This piece lies on each cross bearer of a foam cutter's table and carries the deck slats. Measure from the middle of the bearer's top face.

- Bearer: aluminium, 60 wide, with slots for M6 nuts 15 mm either side of its centreline.
- Side rails: inner faces at ±630 mm.
- Slats: 12 mm thick, undersides 18 mm above the bearer, centred at ±55, 160, 260, 360, 460 and 570 mm. Each is held by a 3 x 25 wood screw from above.
- Between slats are 6 mm gaps. In those at ±110, 210, 310, 410 and 510 mm, bare live wires come to rest 2.5 mm above this piece. They are hot until they arrive, then the heat is cut.

Each one bears 260 N, spread out. Dry room, 72 a year.

The bearer supports it along its whole length, so 260 N only presses on it. What matters is that it holds wood screws and keeps metal away from the wires. MDF does both cheaply. It is sawn to 60 x 18 x 1258 mm, which leaves 1 mm at each rail, and painted. It would scorch under a wire left hot, so it relies on the heat being cut.

Twelve pilot holes of 2 mm, 14 deep, take the slat screws, which enter 13 mm.

Two countersunk M6 screws hold it down at ±500 mm, one in each slot of the bearer. Their 13.4 mm heads end at 506.7 mm. The slat above reaches to 507, so no screw head lies in the gap under a live wire.

The part in build123d (millimetres):

```python
"""Batten. The origin is the middle of its top face, 18 above the bearer's top face; y runs along the bearer."""

from build123d import *

BOTH = (-1, 1)
HANGING = (Align.CENTER, Align.CENTER, Align.MAX)
CELL = 30
HALF = CELL / 2
CLEAR = {3: 3.4, 4: 4.5, 5: 5.5, 6: 6.6, 8: 8.5}
TABLE_Y = 630
BATTEN_W, BATTEN_T, BATTEN_SCREW_Y = 60, 18, 500
BATTEN_L = 2 * (TABLE_Y - 1)
WOOD_PILOT = 2
WOOD_PILOT_DEPTH = 14
SUNK_HEAD = 13.44
FOAM_W = 600
FOAM_GAP = 20
STRIPS = 6
WIRE_Y = [FOAM_GAP / 2 + FOAM_W / STRIPS * k for k in range(1, STRIPS)]  # each side of the middle: six equal strips from a board
SLAT_EDGES = [0, *WIRE_Y, TABLE_Y]  # a gap lies under each slicing wire
SLAT_Y = [s * (a + b) / 2 for s in BOTH for a, b in zip(SLAT_EDGES, SLAT_EDGES[1:])]

with BuildPart() as batten:
    Box(BATTEN_W, BATTEN_L, BATTEN_T, align=HANGING)
    with Locations([(0, y) for y in SLAT_Y]):
        Hole(WOOD_PILOT / 2, WOOD_PILOT_DEPTH)
    with Locations([(s * HALF, s * BATTEN_SCREW_Y) for s in BOTH]):
        CounterSinkHole(CLEAR[6] / 2, SUNK_HEAD / 2, counter_sink_angle=90)

result = batten.part
```
